The middle finger of a prosthetic hand ends in a light shell that carries its rubber pad. Origin at the finger's middle joint; y to the back, z to the tip.
- It slides over an aluminium bone. The bone's tang is 8 mm wide, from y -3 to 2.5, and ends at z 23. Nearer the joint are a hub of 4.5 mm radius and an ear of 2.3 mm radius round y -6.5, z 7.
- One M2 × 6 cap screw from the palm, at z 18, holds it.
- A ribbed rubber pad, 2 mm thick, is glued to the palm side.
- The next segment ends in a barrel of 6.5 mm radius round the joint, which bends to 112°. Behind the joint its palm side swells, from 6.5 mm off its middle line to 8 mm at 13.5 mm back; a slot in it, 8.4 mm wide, lets the bone in, and at the slot's edges the rounded side lies 0.4 mm closer to the middle line.
- Fingers stand 20 mm apart. The tip should lie 45 to 50 mm from the joint.
- 32 N on the pad; knocks and sweat. 100 a year.

A hundred a year, rounded outside and with a stepped socket inside, suits PA12 sintered from powder: light, tough and without a mould.

The socket follows the bone with 0.25 mm of play, as printed walls vary. That play would let the tip rattle, so a small land under the screw touches the tang directly and is clamped. The screw's head sits on 2.4 mm of nylon, and 3.6 mm of thread reach into the bone.

The base is cut at a slope, 7.85 mm from the joint axis, which clears the next segment's barrel by over 1 mm however far the joint bends. At 112°, though, the base lies along that segment's palm side, and beside the slot its edge passes by only 0.3 mm. The screw's hole lets the tip sit 0.2 mm nearer, and printed walls vary by as much, so it can rub before the finger is shut: the cut must move 0.4 mm toward the tip before the part is made.

The palm side is set back by 2 mm, so that the glued pad completes the outline and its edge is not exposed. The body is 14.6 mm wide at most and ends at 47.5 mm. A crowned face on the back forms a nail.

CAD program (build123d, mm):

```python
"""Long fingertip."""

import math
from bisect import bisect
from functools import cache
from itertools import accumulate
from build123d import *

TIP_LENGTH = {"short": 37, "medium": 43, "long": 47.5}
TIP_RIBS = {"short": 7, "medium": 9, "long": 11}
CRANK = (-6.5, 7)                      # link pin in the distal bone: y, z from the middle joint
BONE_WIDTH, BONE_HUB_R, BONE_EAR_R, TANG, TANG_END, PAD_SCREW_Z, PAD_SCREW_SEAT, TIP_PLAY = 8, 4.5, 2.3, (-3, 2.5), 23, 18, -5.4, 0.25
TIP_BASE, TIP_BASE_SLOPE, PAD_FROM, PAD_SEAM, PAD_WALL = 8.4, 0.38, 12.9, -2.6, 2
RIB_FROM, RIB_WIDTH, RIB_HEIGHT = 22, 0.9, 0.7
TIP_ROWS = [(5, 6.8, -7.7, 4.8), (12, 7.1, -7.8, 5.4), (20, 7.3, -7.8, 5.2), (28, 6.9, -7.9, 3.8), (34, 6, -7.5, 2.3), (39, 5, -6.4, 0.9)]
NAIL = ((2.4, 29), (0, 43))            # the nail's face: y and z of its root and its end


def polar(r, degrees):
    return r * math.cos(math.radians(degrees)), r * math.sin(math.radians(degrees))


def block(x, y, z):
    """A box between the given pairs of coordinates."""
    return Solid.make_box(x[1] - x[0], y[1] - y[0], z[1] - z[0], Plane((x[0], y[0], z[0])))


def rod(d, start, way, length):
    return Solid.make_cylinder(d / 2, length, Plane(start, z_dir=way))


def spin(outline):
    """A solid of revolution about z from corners (diameter, z)."""
    return Solid.revolve(Face(Wire.make_polygon([(d / 2, 0, z) for d, z in outline])), 360, Axis.Z)


def section(z, x0, x1, y0, y1, n_palm, n_back, mid):
    """A superellipse across z, widest at y = mid: n is 2 for an ellipse and 6 for nearly square."""
    x, half, edges = (x0 + x1) / 2, (x1 - x0) / 2, []
    for deep, power in ((y0 - mid, n_palm), (y1 - mid, n_back)):
        turns = [(math.cos(k * math.pi / 400), math.sin(k * math.pi / 400) * (k < 400)) for k in range(401)]
        fine = [(x + half * math.copysign(abs(c) ** (2 / power), c), mid + deep * s ** (2 / power)) for c, s in turns]
        run = [0, *accumulate(map(math.dist, fine, fine[1:]))]
        spots = [(min(bisect(run, s := run[-1] * k / 12), 400) - 1, s) for k in range(13)]
        points = [Vector(*(a + (b - a) * (s - run[i]) / (run[i + 1] - run[i]) for a, b in zip(fine[i], fine[i + 1])), z) for i, s in spots]
        ways = [Vector(0, math.copysign(run[-1] / 12, deep) * way, 0) for way in (1, -1)]
        edges.append(Edge.make_spline(points, ways, parameters=list(range(13)), scale=False))
    return Wire(edges)


def even(rows, count):
    """Rows at even steps, on curves that pass through the given ones without overshoot."""
    steps = [math.hypot(b[0] - a[0], max(abs(v - u) for u, v in zip(a[1:5], b[1:5]))) for a, b in zip(rows, rows[1:])]
    rates = [[(v - u) / h for u, v in zip(a, b)] for a, b, h in zip(rows, rows[1:], steps)]
    slopes = [rates[0], *([2 * p * q / (p + q) if p * q > 0 else 0 for p, q in zip(a, b)] for a, b in zip(rates, rates[1:])), rates[-1]]
    for i in range(count):
        s, k = i * sum(steps) / (count - 1), 0
        while k < len(steps) - 1 and s > steps[k]:
            s, k = s - steps[k], k + 1
        t, h = s / steps[k], steps[k]
        yield [(1 + 2 * t) * (1 - t) ** 2 * a + t * (1 - t) ** 2 * h * p + t * t * (3 - 2 * t) * b + t * t * (t - 1) * h * q
               for a, b, p, q in zip(rows[k], rows[k + 1], slopes[k], slopes[k + 1])]


def skin(rows, count=18, mid=None):
    """A smooth solid along z through rows (z, x0, x1, y0, y1, n_palm, n_back)."""
    return Solid.make_loft([section(*r, (r[3] + r[4]) / 2 if mid is None else mid) for r in even(rows, count)])


def both_sides(rows, n_palm, n_back):
    return [(z, -half, half, y0, y1, n_palm, n_back) for z, half, y0, y1 in rows]


def closed(row, end, narrow=1.0, drift=0.0):
    """Rows that round a section off toward z = end; narrow is 1 for a dome and near 0 for a barrel about x."""
    z, x0, x1, y0, y1, *full = row
    x, y = (x0 + x1) / 2, (y0 + y1) / 2
    for f in (0.97, 0.87, 0.7, 0.5, 0.3, 0.14):
        rise, fx = math.sqrt(1 - f * f), 1 - narrow * (1 - f)
        yield (z + (end - z) * rise, x + (x0 - x) * fx, x + (x1 - x) * fx, y + (y0 - y) * f + drift * rise, y + (y1 - y) * f + drift * rise, *full)


def inset(rows, wall):
    """The rows of the room inside a wall."""
    def slope(k, i):
        a, b = rows[max(k - 1, 0)], rows[min(k + 1, len(rows) - 1)]
        return (b[i] - a[i]) / (b[0] - a[0])
    return [(r[0], *(r[i] + wall * math.hypot(1, slope(k, i)) * (1 if i % 2 else -1) for i in range(1, 5)), *r[5:]) for k, r in enumerate(rows)]


def longer(rows, below, above):
    """The same rows, made longer by these lengths at the start and the end; a negative length shortens them."""
    return [(rows[0][0] - below, *rows[0][1:]), *rows[1:-1], (rows[-1][0] + above, *rows[-1][1:])]


def across(face, half):
    """A side profile (drawn in y and z) extruded to each side of x = 0."""
    return Solid.extrude(Plane.YZ.offset(-half) * face, (2 * half, 0, 0))


def bone_outline():
    with BuildSketch() as side:
        Circle(BONE_HUB_R)
        with Locations(CRANK):
            Circle(BONE_EAR_R)
        Polygon(polar(BONE_HUB_R, 208), polar(BONE_HUB_R, 10), (TANG[1], 10), (TANG[1], TANG_END), (TANG[0], TANG_END), (TANG[0], CRANK[1] + BONE_EAR_R),
                (CRANK[0], CRANK[1] + BONE_EAR_R), Vector(*CRANK) + Vector(*polar(BONE_EAR_R, 208)), align=None)
        corners = side.vertices()
        fillet(corners.group_by(Axis.Y)[-1], 1)
        fillet(side.vertices().sort_by_distance((TANG[0], CRANK[1] + BONE_EAR_R, 0))[0], 1.6)
    return side.face()


def tip_rows(size):
    """The fingertip's sections; the three sizes differ in length beyond the pad's screw."""
    return both_sides([(stretched(z, size), *rest) for z, *rest in TIP_ROWS], 2.5, 2.9)


def stretched(z, size):
    return z if z < PAD_SCREW_Z else PAD_SCREW_Z + (z - PAD_SCREW_Z) * (TIP_LENGTH[size] - PAD_SCREW_Z) / (TIP_LENGTH["medium"] - PAD_SCREW_Z)


def nail(root, end, crown):
    """What is taken off a digit's back for its nail: a crowned face that starts with a sloping step."""
    way = Vector(0, end[0] - root[0], end[1] - root[1])
    cutter = spin([(2 * crown, 0), (2 * crown, way.length + 5), (2 * crown + 12, way.length + 5), (2 * crown + 12, -7)]) & block((-14, 14), (0, 40), (-10, 40))
    return Pos(0, *root) * Rot(math.degrees(math.atan2(-way.Y, way.Z)), 0, 0) * Pos(0, -crown, 0) * cutter


def domed(rows, end, wall=0.0, count=22, **dome):
    rows = inset(rows, wall) if wall else rows
    return skin([*rows, *closed(rows[-1], end - wall, **dome)], count)


def ribbed(rows, end, slabs, **dome):
    """A digit's outer body with ribs on its palm side, which run out toward its flanks."""
    proud = [(z, x0 + 0.3, x1 - 0.3, y0 - RIB_HEIGHT, y1 - 2, *full) for z, x0, x1, y0, y1, *full in rows]
    crest = domed(proud, end - 0.5, count=14, **dome)
    return domed(rows, end, **dome).fuse(*(crest & Compound(slabs)).solids())


@cache
def finger_pad_forms(size):
    """The pad's outer body, the region that is rubber, the core under it, and the hole over its screw."""
    rows, end = tip_rows(size), TIP_LENGTH[size]
    pitch = (end - 2.6 - RIB_FROM) / (TIP_RIBS[size] - 1)
    slabs = [block((-10, 10), (-12, PAD_SEAM - 0.5), (z - RIB_WIDTH / 2, z + RIB_WIDTH / 2)) for z in (RIB_FROM + k * pitch for k in range(TIP_RIBS[size]))]
    with BuildSketch() as side:
        Polygon((-20, PAD_FROM - 0.8), (PAD_SEAM + 1, PAD_FROM), (PAD_SEAM, end + 10), (-20, end + 10), align=None)
        fillet(side.vertices().sort_by_distance((0, PAD_FROM, 0))[0], 2.5)
    core = domed([(z, x0, x1, y0, y1 + 1.2, *full) for z, x0, x1, y0, y1, *full in longer(rows, -4, 0)], end, PAD_WALL, 14)
    return ribbed(rows, end, slabs), across(side.face(), 20), core, rod(4.2, (0, -20, PAD_SCREW_Z), (0, 1, 0), 16)


size = "long"

_, region, core, _ = finger_pad_forms(size)
half = BONE_WIDTH / 2 + TIP_PLAY
with BuildPart() as tip:
    add(domed(tip_rows(size), TIP_LENGTH[size]))
    add([region.cut(core), nail(*((y, stretched(z, size)) for y, z in NAIL), 16)], mode=Mode.SUBTRACT)
    split(bisect_by=Plane((0, 0, TIP_BASE), z_dir=(0, TIP_BASE_SLOPE, 1)))
    with BuildSketch(Plane.YZ):   # the bone's socket
        offset(bone_outline(), TIP_PLAY)
    extrude(amount=half, both=True, mode=Mode.SUBTRACT)
    add(block((-half, half), (TANG[0] - TIP_PLAY, 3.3), (5, 9)), mode=Mode.SUBTRACT)
    add(block((-3, 3), (TANG[0] - 2 * TIP_PLAY, TANG[0]), (PAD_SCREW_Z - 4, PAD_SCREW_Z + 3)))   # the land that the screw clamps on the bone
    add([rod(2.4, (0, -10, PAD_SCREW_Z), (0, 1, 0), 8), rod(4.2, (0, PAD_SCREW_SEAT, PAD_SCREW_Z), (0, -1, 0), 5)], mode=Mode.SUBTRACT)

result = tip.part
```
